This link joins a robot's shoulder and elbow reducers, 1,150 mm apart. Datum: shoulder axis; y along it, z toward the elbow, x forward.

- Shoulder output, y 103: pilot Ø100, twelve M16 on Ø165 in fours 22° apart, one four at −x. Its fixed case, Ø305, fills y 22 to 98.
- Elbow output, y 100: pilot Ø90, twelve M12 on Ø122, likewise 26° apart; a Ø50 cable pipe passes through.
- Cables enter on the shoulder axis at y 248, and leave through the pipe.
- Peak torques: shoulder 7.8, elbow 2.9 kNm.
- Shoulder buffers, Ø48, 32 kN: one strikes 243 mm out, y 70, on a radial face 28° forward of z; the other at x 62, y 41, z 252, from behind.
- Elbow buffers, Ø30, 18 kN: 160 mm from the elbow axis, y 89, on faces 147.5° and 159.5° forward of z.

Castings can't be heat-treated. 400 a year.

Bending calls for a deep closed section, and the cables need a way through it, so the arm is a hollow beam. A356, sand-cast round one core, gives both in one piece and keeps the swinging mass low.

At the waist, the beam is about 169 × 105 mm with walls of 12 to 13 mm, a modulus near 245 cm³. The full 7.8 kNm bends it to 32 MPa; the alloy yields near 80 MPa as cast.

The reducers bolt to webs 26 and 27 mm thick. The shoulder joint needs 7.8 kNm / 82.5 mm = 95 kN of friction; twelve M16 screws at 80 kN give 144 kN at a coefficient of 0.15.

A skirt shrouds the shoulder's case with about 3 mm of air. The hub's flank runs out into the lug that both shoulder buffers strike, and a smaller lug under the head meets the elbow's. Before rounding, the corner of that smaller lug's 147.5° face lies at x 96, 178 mm from the elbow axis, because the buffer reaches 175 mm. Trimmed at x 88, inside the beam's flank, the face would end at 164 mm, and about a third of the buffer would strike nothing. Windows at hub and head let hands reach cables and screws. Flanks draft 1° from the parting.

CAD program (build123d, mm):

```python
"""Lower arm."""

import functools
import math
from typing import NamedTuple
from build123d import *

PITCH = {3: 0.5, 4: 0.7, 5: 0.8, 6: 1, 8: 1.25, 10: 1.5, 12: 1.75, 16: 2, 20: 2.5}
CLEARANCE = {3: 3.4, 4: 4.5, 5: 5.5, 6: 6.6, 8: 9, 10: 11, 12: 13.5, 16: 17.5, 20: 24}
CAP_HEAD = {3: (5.5, 2.5), 4: (7, 3), 5: (8.5, 4), 6: (10, 5), 8: (13, 6), 10: (16, 8), 12: (18, 10), 16: (24, 14)}  # ISO 4762 head, key
LEAD_IN = 0.5
DRAFT = 1


def facing(way, x=0, y=0, z=0):
    """The plane through a point that looks along +X, -Y and so on."""
    normal = [float(way[0] + "1") * (axis == way[1]) for axis in "XYZ"]
    return Plane((x, y, z), x_dir=(0, 1, 0) if way[1] == "X" else (1, 0, 0), z_dir=normal)


def polar(radius, angle, centre=(0, 0)):
    return (centre[0] + radius * math.cos(math.radians(angle)), centre[1] + radius * math.sin(math.radians(angle)))


def circle_of(count, pcd, start=0, spread=(0,), centre=(0, 0)):
    """Points on a pitch circle; with spread, a cluster at each place."""
    return [polar(pcd / 2, start + 360 * k / count + s, centre) for k in range(count) for s in spread]


def corners(width, height, centre=(0, 0)):
    return [(centre[0] + i * width / 2, centre[1] + j * height / 2) for i, j in ((1, 1), (-1, 1), (-1, -1), (1, -1))]


def touching(centre, radius, start, side):
    """Where a line from the start point touches a circle."""
    bearing = math.atan2(start[1] - centre[1], start[0] - centre[0])
    return polar(radius, math.degrees(bearing + side * math.acos(radius / math.dist(centre, start))), centre)


def seen_from(frame, plane):
    return Plane(frame.location.inverse() * plane.location)


class Holes(NamedTuple):
    """Holes that go into a face. kind: "drill" (through), "tap", "tap through", "ream", "seat" (a fit) or "recess".

    mouth: how deep under the face a seat begins, with its lead-in."""
    plane: Plane
    d: float
    depth: float
    kind: str
    points: list = [(0, 0)]
    mouth: float = 0


class Screws(NamedTuple):
    """A screwed joint: the plane is the joint face and looks toward the heads."""
    plane: Plane
    points: list
    d: int
    length: int
    grip: float

    def tapped(self, frame=Plane.XY):
        return Holes(seen_from(frame, self.plane), self.d, math.ceil(self.length - self.grip + 1.5 * PITCH[self.d]), "tap", self.points)

    def clear(self, frame=Plane.XY):
        return Holes(seen_from(frame, self.plane.offset(self.grip)), CLEARANCE[self.d], self.grip, "drill", self.points)

    def sunk(self, depth, frame=Plane.XY):
        return Holes(seen_from(frame, self.plane.offset(self.grip + depth)), CAP_HEAD[self.d][0] + 1.5, depth, "recess", self.points)

    def heads(self, link, under=0):
        return [link * self.plane.location * Pos(x, y, self.grip - under) for x, y in self.points]

    def on(self, link):
        return [head * make_cap_screw(self.d, self.length) for head in self.heads(link)]

    def port(self, d, depth, frame=Plane.XY):
        """A plug's thread, and the drilled way behind it."""
        return [self.tapped(frame), Holes(seen_from(frame, self.plane), d, depth, "drill", self.points)]


class Bearing(NamedTuple):
    bore: float
    outside: float
    width: float

    @property
    def grip(self):
        """The interference of a pressed ring: k5 on the shaft, K7 to J7 in the housing."""
        return TIGHT if self.bore >= 60 else TIGHT / 2

    @property
    def seat(self):
        return self.outside - self.grip

    @property
    def journal(self):
        return self.bore + self.grip


class Gear(NamedTuple):
    module: float
    teeth: int

    @property
    def radius(self):
        return self.module * self.teeth / 2

    @property
    def tip(self):
        return self.radius + self.module

    def meshing(self, other, phase, bearing):
        """The angle at which this gear meshes with another, which stands at phase and sees it at that bearing."""
        return bearing + 180 + 180 / self.teeth - (phase - bearing) * other.teeth / self.teeth


class Cycloid(NamedTuple):
    """A two-stage cycloidal reducer: z = 0 where its case is bolted on, the output toward +z."""
    flange_d: float
    flange: float
    body_d: float
    length: float
    spigot_d: float
    pilot_d: float
    bore: float
    main: Bearing
    pins: int
    pin_circle: float
    pin_d: float
    throw: float
    sun: Gear
    planet: Gear
    crank_d: float
    eccentric_d: float
    output: float
    disc: float

    @property
    def ratio(self):
        return 1 + self.pins * self.planet.teeth / self.sun.teeth

    @property
    def cranks(self):
        return circle_of(3, 2 * (self.sun.radius + self.planet.radius))

    @property
    def disc_z(self):
        return [self.length - self.output - k * (self.disc + 1) for k in (2, 1)]

    @property
    def plate_z(self):
        return self.disc_z[0] - 1 - self.main.width

    @property
    def planet_z(self):
        return self.plate_z - 1 - self.disc


LOWER_ARM = 1150
J2_RANGE = (-90, 135)
J3_RANGE = (-241.5, 84.5)
OVERRUN = 2  # the hard stops of J2, the shoulder, and J3, the elbow, stand so many degrees outside these ranges
SPIGOT = 5
TIGHT = 0.02
J2_REDUCER = Cycloid(305, 76, 305, 81, 240, 100, 40, Bearing(200, 236, 16), 40, 216, 10, 1.8, Gear(1.75, 16), Gear(1.75, 53), 30, 46, 32, 12)
J3_REDUCER = Cycloid(228, 23, 190, 70, 180, 90, 54, Bearing(150, 176, 12), 48, 160, 6, 1.1, Gear(1.25, 52), Gear(1.25, 38), 18, 26, 22, 10)
J3_SEAL = Bearing(50, 65, 8)
CLIP_T = 2
J2_WASHER, J3_WASHER = Bearing(17, 30, 3), Bearing(13, 24, 2.5)  # ISO 7089, 300 HV: under 250 MPa on the cast aluminium
PIPE_FLANGE = 6
J2_FACE_Y = 22
STOP_ANGLE = 165
LUG_BACK = 62  # x of the lug's back, which meets the second shoulder buffer
LID_T = 4
ARM_HUB_R, ARM_HEAD_R, ARM_HEAD_ANGLE, ARM_WALL, ARM_BLEND = 165, 116, -12, 12, 8
ARM_INNER_Y, ARM_WAIST_Y, ARM_OUTER_Y, ARM_PAD_Y, ARM_PARTING = 106, (118, 222), 235, 238, 140
ARM_BOWL_R, ARM_SKIRT_R, ARM_SKIRT_Y, ARM_FLOOR_Y = 122, (155, 166), 50, (106, 126)
BEAM_FLANK, BEAM_EDGE = [(146, 0, 0), (87, 132, 70), (84, 965, 90), (103, 1050, 150)], 19  # half width, height, radius of the bend
BEAM_SIDE = [(ARM_SKIRT_Y + 2, 22, 42), (ARM_SKIRT_Y + 2, 165, 60), (ARM_WAIST_Y[0], 415, 200), (ARM_WAIST_Y[0], 860, 250), (ARM_INNER_Y, 995, 200), (ARM_INNER_Y, 1300, 0),
             (ARM_OUTER_Y, 1300, 0), (ARM_OUTER_Y, 1025, 150), (ARM_WAIST_Y[1], 920, 250), (ARM_OUTER_Y, 330, 1000), (ARM_OUTER_Y, 125, 120), (210, 36, 42)]  # y, z, radius of the bend
BEAM_ROOM_SIDE = [(64, 40, 30), (64, 163, 60), (130, 413, 200), (130, 860, 250), (124, 930, 200), (124, 1300, 0), (226, 1300, 0), (226, 1050, 150), (210, 920, 250), (223, 330, 1000),
                  (223, 127, 120), (201, 48, 30)]
LUG_ANGLE, LUG_R, LUG_Y = STOP_ANGLE - J2_RANGE[1] - OVERRUN, 276, (24, 102)  # its face, forward from the beam; its tip; from its end to its root
HUB_FLANK, HUB_EDGE = [(*polar(LUG_R + 2, 90 - LUG_ANGLE), 22), (48, 326, 22), (-66, 326, 22)], 6
HUB_SIDE = [(ARM_FLOOR_Y[0] - 2, -200, 0), (ARM_FLOOR_Y[0] - 2, -108, 22), (ARM_SKIRT_Y, -84, 22), (ARM_SKIRT_Y, 172, 15), (LUG_Y[0], 196, 15), (LUG_Y[0], 280, 15),
            (130, 340, 0), (194, 340, 0), (146, -200, 0)]
HUB_ROOM_SIDE = [(LUG_Y[1] + ARM_WALL, -130, 8), (LUG_Y[1] + ARM_WALL, 340, 0), (182, 340, 0), (140, -126, 8)]
J2_OUTPUT_Y, J3_FACE_Y = J2_FACE_Y + J2_REDUCER.length, 30
J3_OUTPUT_Y = J3_FACE_Y + J3_REDUCER.length
J2_WEB, J3_WEB = 26, 27
J2_OUTPUT_SCREWS = Screws(facing("+Y", y=J2_OUTPUT_Y), circle_of(3, 165, 60, (-33, -11, 11, 33)), 16, 50, J2_WEB + J2_WASHER.width)
J3_OUTPUT_SCREWS = Screws(facing("+Y", 0, J3_OUTPUT_Y, LOWER_ARM), circle_of(3, 122, 60, (-39, -13, 13, 39)), 12, 45, J3_WEB + J3_WASHER.width)
J3_PIPE_SCREWS = Screws(J3_OUTPUT_SCREWS.plane.offset(J3_WEB), circle_of(4, J3_SEAL.bore + 18, 45), 5, 16, PIPE_FLANGE)
J3_STOP_R = (142, 178)
J3_STOP_Y = (75, 103)
J3_BUFFER_ANGLES = (43, 61)
J3_LUG_ANGLES = (J3_BUFFER_ANGLES[0] + J3_RANGE[0] - OVERRUN, J3_BUFFER_ANGLES[1] + J3_RANGE[1] + OVERRUN)
J3_LUG = [polar(J3_STOP_R[r], 90 - J3_LUG_ANGLES[a], (0, LOWER_ARM)) for r, a in ((0, 0), (1, 0), (1, 1), (0, 1))]  # its outer corners lie 178 from the elbow axis; the buffers reach 175
LABEL_PAD = corners(100, 100, (0, 496))
HEAD_LUG, HEAD_LUG_Y = [(-88, 1074), (-88, 1134), (-122, 1122), (-122, 1098)], (96, 150)
HEAD_COVER_R, HEAD_COVER_DROP, WINDOW_RIM = 104, 93, 17
HEAD_COVER_PLANE = facing("+Y", 0, ARM_PAD_Y, LOWER_ARM)
HEAD_COVER_FOOT = 86
HEAD_COVER_SCREWS = Screws(HEAD_COVER_PLANE, [polar(96, -a) for a in (0, 60, 120, 180)] + [(x, HEAD_COVER_DROP - 8) for x in (-78, -26, 26, 78)], 5, 12, LID_T)
HUB_PLATE, HUB_PLATE_Z = (140, 140), 220
HUB_COVER_NECK = 94
HUB_COVER_PLANE = facing("+Y", y=ARM_PAD_Y)
HUB_COVER_SCREWS = Screws(HUB_COVER_PLANE, corners(120, 116, (0, -HUB_PLATE_Z)), 5, 12, LID_T)
ARM_CLIP = Screws(facing("+Y", y=148), [(20, -250)], 6, 12, CLIP_T)
SPOT_FACE = 3
ARM_LOCATING = Holes(facing("-Y", y=ARM_FLOOR_Y[0]), 6, 23, "drill", [(-35, 135), (35, 135), (-60, LOWER_ARM - 66), (60, LOWER_ARM - 66)])  # for the machining fixture, and as drains
ARM_SPOT_FACES = [Holes(J3_PIPE_SCREWS.plane.offset(SPOT_FACE), d, SPOT_FACE, "recess", points) for d, points in ((J3_WASHER.outside + 1, J3_OUTPUT_SCREWS.points), (J3_SEAL.bore + 34, [(0, 0)]))]
ARM_HOLES = [
    Holes(facing("-Y", y=J2_OUTPUT_Y), J2_REDUCER.pilot_d, SPIGOT + 1, "seat"), J2_OUTPUT_SCREWS.clear(),
    Holes(facing("-Y", 0, J3_OUTPUT_Y, LOWER_ARM), J3_REDUCER.pilot_d, SPIGOT + 1, "seat"),
    Holes(facing("-Y", 0, J3_OUTPUT_Y, LOWER_ARM), J3_SEAL.bore, J3_WEB, "seat", mouth=SPIGOT + 1), J3_OUTPUT_SCREWS.clear(),
    J3_PIPE_SCREWS.tapped(), HEAD_COVER_SCREWS.tapped(), HUB_COVER_SCREWS.tapped(), ARM_CLIP.tapped(), ARM_LOCATING, *ARM_SPOT_FACES]


def drilled_depth(holes):
    """How deep the full diameter of the drill goes ahead of a tap or reamer."""
    return holes.depth + {"tap": 2 * PITCH.get(holes.d, 0), "ream": 1}.get(holes.kind, 0)


def drill_size(holes):
    if holes.kind.startswith("tap"):
        return round(holes.d - PITCH[holes.d] + 0.01, 1)
    return round(holes.d - 0.2, 1) if holes.kind == "ream" else holes.d


def cut(table):
    """Takes a table of holes out of the part that is being built."""
    small = []
    for holes in table:
        rows = [(holes.d / 2, 0), (holes.d / 2, -holes.depth if holes.kind == "tap" else -drilled_depth(holes))]
        if holes.kind == "tap":
            rows += [(drill_size(holes) / 2, -holes.depth), (drill_size(holes) / 2, -drilled_depth(holes))]
        if holes.kind == "seat" and holes.mouth is not None:
            rows[:1] = [(holes.d / 2 + LEAD_IN, -holes.mouth), (holes.d / 2, -holes.mouth - LEAD_IN)]
        section = Face(Wire.make_polygon([(r, 0, z) for r, z in solid_section(rows)]))
        tools = [holes.plane.location * Pos(x, y) * Solid.revolve(section, 360, Axis.Z) for x, y in holes.points]
        if holes.kind in ("tap", "ream"):
            small += tools
        else:
            add(tools, mode=Mode.SUBTRACT)
    if small:
        add(small, mode=Mode.SUBTRACT)


def solid_section(rows):
    return [(0, rows[0][1]), *rows, (0, rows[-1][1])]


def turned(section, plane=Plane.XY, mode=Mode.ADD):
    """Revolves a closed section of (radius, height) points about the plane's normal."""
    with BuildSketch(Plane(plane.origin, plane.x_dir, -plane.y_dir)) as sketch:
        Polygon(*section, align=None)
    revolve(sketch.sketch, Axis(plane.origin, plane.z_dir), mode=mode)


def prism(plane, outline, start, end, corner=0, taper=0, mode=Mode.ADD):
    """Extrudes an outline with rounded corners between two heights over the plane."""
    with BuildSketch(plane.offset(start)) as sketch:
        Polygon(*outline, align=None)
        if corner:
            fillet(sketch.vertices(), corner)
    extrude(sketch.sketch, abs(end - start), dir=plane.z_dir * math.copysign(1, end - start), taper=taper, mode=mode)


def boss(plane, d, start, end, points=((0, 0),), mode=Mode.ADD):
    """Round bosses between two heights over the plane."""
    with BuildSketch(plane.offset(start)) as sketch:
        with Locations(*points):
            Circle(d / 2)
    extrude(sketch.sketch, end - start, dir=plane.z_dir, mode=mode)


SIDE_VIEW = facing("-Y")  # sketches of x and z; heights count toward -y


def round_bends(sketch, rows):
    """Rounds the corners of a sketch that rows of (x, y, radius) name."""
    for *place, radius in rows:
        if radius:
            fillet(sketch.vertices().sort_by_distance((*place, 0))[0], radius)


def arm_plan(rows, centre, radius):
    """A part of the lower arm seen along its axes: flanks that run anticlockwise from a round and back on to it."""
    start, end = touching(centre, radius, rows[0][:2], -1), touching(centre, radius, rows[-1][:2], 1)
    with BuildSketch(SIDE_VIEW.offset(-ARM_PARTING)) as sketch:
        with BuildLine():
            flanks = Polyline(start, *[row[:2] for row in rows], end)
            TangentArc(end, start, tangent=flanks % 1)
        make_face()
        round_bends(sketch, rows)
    return sketch.sketch


def beam_plan(wall=0):
    return arm_plan([(side * (x - wall), z, radius) for side in (-1, 1) for x, z, radius in BEAM_FLANK[::side]], (0, LOWER_ARM), ARM_HEAD_R - wall)


def hub_plan():
    return arm_plan(HUB_FLANK, (0, 0), ARM_HUB_R)


def bent_outline(rows, plane=Plane.YZ):
    with BuildSketch(plane) as sketch:
        Polygon(*[row[:2] for row in rows], align=None)
        round_bends(sketch, rows)
    return sketch.sketch


def two_views(plan, side, edge, taper=0):
    """The body that has both outlines, rounded where its flanks meet its faces."""
    with BuildPart() as part:
        extrude(plan, 125, both=True, taper=taper)
        extrude(side, 200, both=True, mode=Mode.INTERSECT)
        flanks = [f for f in part.faces() if abs(abs(f.normal_at().Y) - math.sin(math.radians(taper))) < 0.001]
        walls = [e for f in flanks for e in f.edges()]
        fillet([e for f in part.faces() if f not in flanks for e in f.edges() if e in walls], edge)
    return part.part


def stop_reliefs():
    """The ways of the two J2 buffers through the hub's inner side; they leave the skirt and the lug, blended at their roots."""
    with BuildPart() as part:
        with BuildSketch(SIDE_VIEW.offset(-LUG_Y[1])) as sketch:
            Polygon(*corners(500, 400, (0, 180)), align=None)
            Circle(ARM_SKIRT_R[1], mode=Mode.SUBTRACT)
            Polygon((LUG_BACK, LUG_BACK / math.tan(math.radians(LUG_ANGLE))), polar(500, 90 - LUG_ANGLE), (LUG_BACK, 500), align=None, mode=Mode.SUBTRACT)
            fillet(sketch.vertices(), 3 * ARM_BLEND)
        extrude(amount=LUG_Y[1], taper=-DRAFT)
        fillet(part.edges().group_by(Axis.Y)[-1], ARM_BLEND)
    return part.part


def cast_lug(outline, faces, edge):
    """A lug that is drafted both ways from the lower arm's parting, with rounded ends."""
    with BuildPart() as part:
        for y in faces:
            prism(SIDE_VIEW, outline, -ARM_PARTING, -y, edge + 2, DRAFT)
        fillet([e for f in part.faces().filter_by(Axis.Y) for e in f.edges()], edge)
    return part.part


def head_cover_shape(plane, start, end, less=0):
    """The outline of the cover on the lower arm's head: round above, square below."""
    with BuildSketch(plane.offset(start)) as sketch:
        with BuildLine():
            crown = CenterArc((0, 0), HEAD_COVER_R - less, 180 + ARM_HEAD_ANGLE, 180 - 2 * ARM_HEAD_ANGLE)
            FilletPolyline(crown @ 1, (HEAD_COVER_FOOT - less, HEAD_COVER_DROP - less), (less - HEAD_COVER_FOOT, HEAD_COVER_DROP - less), crown @ 0, radius=8)
        make_face()
    extrude(sketch.sketch, end - start, dir=plane.z_dir)


@functools.cache
def arm_skin():
    with BuildPart() as part:
        add(two_views(hub_plan(), bent_outline(HUB_SIDE), HUB_EDGE, DRAFT))
        add(stop_reliefs(), mode=Mode.SUBTRACT)
        fillet(part.edges(Select.NEW), ARM_BLEND / 2)
        add(two_views(beam_plan(), bent_outline(BEAM_SIDE), BEAM_EDGE, DRAFT))
        fillet(part.edges(Select.NEW).sort_by_distance((0, ARM_OUTER_Y, 0))[0], 5)
        add(cast_lug(HEAD_LUG, HEAD_LUG_Y, ARM_BLEND))
        add(cast_lug(J3_LUG, (J3_STOP_Y[0], HEAD_LUG_Y[1]), 4))
        turned(solid_section([(80, 0), (81, 10)]), J3_OUTPUT_SCREWS.plane)
        turned(solid_section([(ARM_SKIRT_R[0] + 1.5, -60), (ARM_SKIRT_R[0], ARM_FLOOR_Y[0] - J2_OUTPUT_Y)]), J2_OUTPUT_SCREWS.plane, Mode.SUBTRACT)
        turned(solid_section([(105, 0), (106, 10)]), J2_OUTPUT_SCREWS.plane)
        prism(SIDE_VIEW, LABEL_PAD, -ARM_WAIST_Y[0], 2 - ARM_WAIST_Y[0], 4, 10)
        head_cover_shape(HEAD_COVER_PLANE, -8, 0)
        prism(HUB_COVER_PLANE, corners(*HUB_PLATE, (0, -HUB_PLATE_Z)), -8, 0, 8)
    return part.part


@functools.cache
def arm_room():
    hub = offset(hub_plan(), -ARM_WALL - 1)
    with BuildPart() as part:
        add(two_views(beam_plan(ARM_WALL + 1), bent_outline(BEAM_ROOM_SIDE), BEAM_EDGE - ARM_WALL))
        add(two_views(hub, bent_outline(HUB_ROOM_SIDE), HUB_EDGE))
        boss(facing("+Y"), 2 * (ARM_SKIRT_R[0] + ARM_WALL), 0, ARM_FLOOR_Y[1], mode=Mode.SUBTRACT)
        turned(solid_section([(ARM_BOWL_R - 2, ARM_FLOOR_Y[1]), (ARM_BOWL_R + 1, ARM_PAD_Y + 1)]), facing("+Y"))
        prism(HUB_COVER_PLANE, corners(HUB_COVER_NECK + 6, 180, (0, -180)), -30, 1, 8)
        head_cover_shape(HEAD_COVER_PLANE, -30, 1, WINDOW_RIM)
        boss(J2_OUTPUT_SCREWS.plane, 200, 0, J2_WEB, mode=Mode.SUBTRACT)
        boss(J3_OUTPUT_SCREWS.plane, 152, 0, J3_WEB + SPOT_FACE, mode=Mode.SUBTRACT)
        boss(ARM_CLIP.plane, 20, -100, 0, ARM_CLIP.points, Mode.SUBTRACT)
    return part.part


@functools.cache
def make_cap_screw(d, length):
    head, key = CAP_HEAD[d]
    with BuildPart() as part:
        turned(solid_section([(d / 2 - 0.4, -length), (d / 2, 0.4 - length), (d / 2, 0), (head / 2, 0), (head / 2, 0.9 * d), (0.45 * head, d)]))
        prism(Plane.XY, circle_of(6, key / math.cos(math.pi / 6)), 0.45 * d, d, mode=Mode.SUBTRACT)
    return part.part


skin = arm_skin()
room = arm_room()
holes = ARM_HOLES

with BuildPart() as part:
    add(skin)
    add(room, mode=Mode.SUBTRACT)
    cut(holes)

result = part.part
```
